Above a hoist's handle stands a steel keeper, 40 mm in diameter and 37.5 mm tall, that needs a soft hood. Heights count from the keeper's foot. A cross pin lies at 26.5 mm; its 11 mm head reaches 26 mm from the axis and its tail 23 mm. A buffer spring, 32 mm outside and 26 inside, has to stand at 65.5 mm, centred on the chain, which is 16.8 mm wide and passes through. A coiled cable slides round the hood and closes to 61.6 mm when stretched. The hood takes the spring's knocks at the top of the lift, must stay on without fasteners, and must come off for a chain change. Indoors, some chain oil; 2,000 a year.

Natural rubber takes repeated knocks well. Chain oil will slowly swell it, so the hood counts as a wearing part and simply pushes on. Its bore is 39.1 mm on the 40 mm keeper, and that squeeze holds it.

Outside it tapers from 60 mm at the foot to 54 at the top. Off the keeper, that would leave the stretched cable 0.8 mm a side at the foot. But the notches for the pin split the skirt, and the keeper pushes each half out by about 0.45 mm, so only some 0.35 mm is left there, with more above. Swelling widens the bore too, so at first it mostly eases the squeeze; but at 2.7% each way, some 8% in volume, the foot by itself measures 61.6 mm, and the cable then rubs. The foot must come down to 58 mm before the mould is cut, which leaves 1.35 mm a side on the keeper. The keeper's room is 37.5 mm deep. Over it, 28 mm of rubber carries the spring on a flat shoulder, with a 26.1 mm neck, 5 mm high, that grips the spring's inside. The chain's way is 19 mm at the top and widens to 21 toward the keeper.

Two notches, 16 mm wide at the foot, clear the pin's head and tail. They are open below, so the hood lifts off over a fitted pin. It is pressed in a mould, with one core for room, notches and chain way.

CAD program (FreeCAD, mm):

```python
"""Bumper. A rubber hood over the keeper, on which the buffer spring stands.

z = 0 lies inside the handle, 80.5 mm below the keeper's foot.
"""

import math
import FreeCAD as App
import Part
from FreeCAD import Vector

SHELL = 2.5
ROOF_Z = 78
KEEPER_FOOT, KEEPER_TOP, KEEPER_PIN_Z, KEEPER_D = ROOF_Z + SHELL, 118, 107, 40
BUMPER_TOP, BUMPER_D = 146, (60, 54)
TIGHT, STRETCH = 0.1, 0.9  # springs, and rubber, on their seats
CHAIN_WAY, SPRING_SEAT = 19, (26 + TIGHT, 5)


def corner_arc(before, corner, after):
    """Start, middle and end of the arc that rounds a corner (x, z, radius)."""
    at = Vector(corner[0], 0, corner[1])
    if not corner[2]:
        return at, None, at
    a = (Vector(before[0], 0, before[1]) - at).normalize()
    b = (Vector(after[0], 0, after[1]) - at).normalize()
    half = a.getAngle(b) / 2
    reach = corner[2] / math.tan(half)
    middle = at + (a + b).normalize() * (corner[2] / math.sin(half) - corner[2])
    return at + a * reach, middle, at + b * reach


def outline(corners):
    """A face in the XZ plane through corners (x, z, radius)."""
    arcs = [corner_arc(*three) for three in zip(corners[-1:] + corners[:-1], corners, corners[1:] + corners[:1])]
    edges = []
    for (start, middle, end), following in zip(arcs, arcs[1:] + arcs[:1]):
        if middle is not None:
            edges.append(Part.Arc(start, middle, end).toShape())
        edges.append(Part.LineSegment(end, following[0]).toShape())
    return Part.Face(Part.Wire(edges))


seat_top, bore = BUMPER_TOP + SPRING_SEAT[1], (KEEPER_D - STRETCH) / 2
bumper = outline([
    (bore, KEEPER_FOOT, 0), (BUMPER_D[0] / 2, KEEPER_FOOT, 0),
    (BUMPER_D[1] / 2, BUMPER_TOP, 5), (SPRING_SEAT[0] / 2, BUMPER_TOP, 0),
    (SPRING_SEAT[0] / 2, seat_top, 1), (CHAIN_WAY / 2, seat_top, 0),
    (CHAIN_WAY / 2 + 1, KEEPER_TOP, 0), (bore, KEEPER_TOP, 0),
]).revolve(Vector(0, 0, 0), Vector(0, 0, 1), 360)

slot = outline([
    (-8, KEEPER_FOOT, 0), (8, KEEPER_FOOT, 0),
    (7, KEEPER_PIN_Z + 7, 6), (-7, KEEPER_PIN_Z + 7, 6),
]).translated(Vector(0, -BUMPER_D[0], 0)).extrude(Vector(0, 2 * BUMPER_D[0], 0))

result = bumper.cut(slot)
Part.show(result)
```
